Design a post that stands over the leaf springs of a rehabilitation glove and holds one end of a tether; 400 a year serve eight places on each glove. Measured from the centre of its seat, the tether's pivot is 8 mm ahead and 15.5 mm up: an M2.5 x 10 screw through a tether end up to 4.2 mm wide, which must rock 9 degrees to each side. The widest ends have round side faces 5.2 mm across. The seat has a channel at least 8 mm wide along the post, and the post may reach 0.8 mm down into it. Two countersunk M2.5 screws, 10 or 16 mm long depending on the place, hold the post, 7.2 mm to either side; the shorter ones need 5 mm of thread in the seat. In the middle, some places have a 2.5 mm pin rising up to 4.1 mm above the seat with a screw over it; others have an M2.5 x 25 screw that presses on the springs with 200 N.

One shape serves all eight places, because its middle bore suits both pin and screw. It is 2.8 mm wide from below and threaded for 6 mm near the top. At 200 N that thread shears over 3.14 x 2.5 x 6 = 47 mm², about 4 MPa. The post is printed in PLA on its back, so that this pull runs along the strands of the column.

The fork is 10 mm wide, the length of the pivot screw, which cuts its thread in both cheeks. The gap is 5.4 mm. That leaves at least 0.6 mm on each side of the tether's end while it is straight. Rocked by 9 degrees, the edge of its side face stands 2.1 x cos 9° + 2.6 x sin 9° = 2.48 mm from the middle, 0.2 mm short of the cheek. A gap of 5 mm would leave only 0.02 mm there, and a print can easily be tighter than that. Each cheek is 2.3 mm thick, rounded at 3.8 mm about the pivot and carried on a gusset from the column.

The base is 5 mm thick, which leaves 5 mm of the shorter screws for the seat. A tongue 7.5 mm wide and 0.8 mm deep locates the post in the channel. The column is hollowed beside the base screws.

The part in CadQuery (millimetres):

```python
"""Fork post."""

import cadquery as cq

SCREW_D = 2.5
PILOT_D, CLEAR_D, LEAD_IN = 2.1, 2.8, 0.3
SUNK_H = 1.5
SINK_D = 5.1
LEAF_W = 7.5
CHANNEL_W = LEAF_W + 0.5
POST_L, POST_H, POST_R = 8.6, 20.5, 1.2
BASE_H, BASE_R = 5, 3
TONGUE_W, TONGUE_H = CHANNEL_W - 0.5, 0.8  # locates a post in its seat's channel
PIVOT_X, PIVOT_Z, CHEEK_R, GUSSET_Z = 8, 15.5, 3.8, 5.5
COLUMN_W, FORK_W, GAP, BASE_W, SCREWS = 9, 10, 5.4, 20.6, 7.2  # the gap lets a tether's end rock by 9 degrees
SET_THREAD = 6
DIAMOND, DIAMOND_MOUTH = (2, 4), 1  # a recess in the top, over the screw's thread: its size along X and Y, and its depth
SCALLOP_R, SCALLOP_H, SCALLOP_RUN = 3.3, 2.5, 3  # the column is hollowed beside each screw head

UP = (True, True, False)


def hole(body, place, d, depth, lead=LEAD_IN):
    """A hole down from a place, with its lead-in."""
    return body.copyWorkplane(place).cskHole(d, d + 2 * lead, 90, depth)


def sunk_hole(body, y):
    """Takes a countersunk screw flush with a place, and leaves room over its head."""
    rim = cq.Workplane("XY", origin=(0, y, BASE_H + (SINK_D - SCREW_D) / 2 - SUNK_H))
    body = hole(body, rim, CLEAR_D, BASE_H, (SINK_D - CLEAR_D) / 2)
    return body.cut(rim.circle(SINK_D / 2).extrude(BASE_H))


def post_body():
    """Base, column and tongue, with the two screw holes."""
    base = cq.Workplane("XY").box(POST_L, BASE_W, BASE_H, centered=UP).edges("|Z").fillet(BASE_R)
    column = (
        cq.Workplane("XY")
        .box(POST_L, COLUMN_W, POST_H, centered=UP)
        .edges("|Z or >Z")
        .chamfer(POST_R / 2)
    )
    for y in (-SCREWS, SCREWS):
        scallop = (
            cq.Workplane("XZ", origin=(0, y, BASE_H))
            .polyline([
                (0, 0),
                (SCALLOP_R, 0),
                (SCALLOP_R, SCALLOP_H),
                (SINK_D / 2, SCALLOP_H + SCALLOP_RUN),
                (0, SCALLOP_H + SCALLOP_RUN),
            ])
            .close()
            .revolve(360, (0, 0, 0), (0, 1, 0))
        )
        column = column.cut(scallop)
    tongue = (
        cq.Workplane("XY", origin=(0, 0, -TONGUE_H))
        .box(POST_L, TONGUE_W, TONGUE_H, centered=UP)
        .edges("|X and <Z")
        .chamfer(LEAD_IN)
    )
    body = base.union(column).union(tongue)
    for y in (-SCREWS, SCREWS):
        body = sunk_hole(body, y)
    return body


def fork(body):
    """Two cheeks on gussets; the pivot screw cuts its thread in both."""
    gusset = (
        cq.Workplane("XZ")
        .polyline([
            (POST_L / 2 - POST_R, GUSSET_Z),
            (PIVOT_X + CHEEK_R * 0.7, PIVOT_Z - CHEEK_R * 0.7),
            (PIVOT_X, PIVOT_Z + CHEEK_R - 0.05),
            (POST_L / 2 - POST_R, POST_H - POST_R / 2),
        ])
        .close()
        .extrude(FORK_W / 2, both=True)
    )
    cheeks = (
        cq.Workplane("XZ")
        .center(PIVOT_X, PIVOT_Z)
        .circle(CHEEK_R)
        .extrude(FORK_W / 2, both=True)
        .union(gusset)
    )
    flank = [
        (POST_L / 2 - POST_R, COLUMN_W / 2 - 0.1),
        (POST_L / 2, FORK_W / 2),
        (2 * PIVOT_X, FORK_W / 2),
    ]
    outline = [(x, -w) for x, w in flank] + flank[::-1]
    cheeks = cheeks.intersect(cq.Workplane("XY").polyline(outline).close().extrude(POST_H))
    slot = cq.Workplane("XY", origin=(POST_L / 2, 0, BASE_H)).box(
        2 * PIVOT_X, GAP, POST_H, centered=(False, True, False)
    )
    body = body.union(cheeks).cut(slot)
    for side, y in (("XZ", -FORK_W / 2), ("ZX", FORK_W / 2)):
        body = hole(body, cq.Workplane(side, origin=(PIVOT_X, y, PIVOT_Z)), PILOT_D, FORK_W / 2)
    return body


def set_screw_bore(body):
    a, b = DIAMOND[0] / 2, DIAMOND[1] / 2
    top = cq.Workplane("XY", origin=(0, 0, POST_H))
    underside = cq.Workplane("YX", origin=(0, 0, -TONGUE_H))
    diamond = top.polyline([(a, 0), (0, b), (-a, 0), (0, -b)]).close().extrude(-DIAMOND_MOUTH)
    body = body.cut(diamond)
    body = hole(body, top, PILOT_D, DIAMOND_MOUTH + SET_THREAD)
    return hole(body, underside, CLEAR_D, TONGUE_H + POST_H - DIAMOND_MOUTH - SET_THREAD)


result = set_screw_bore(fork(post_body()))
```
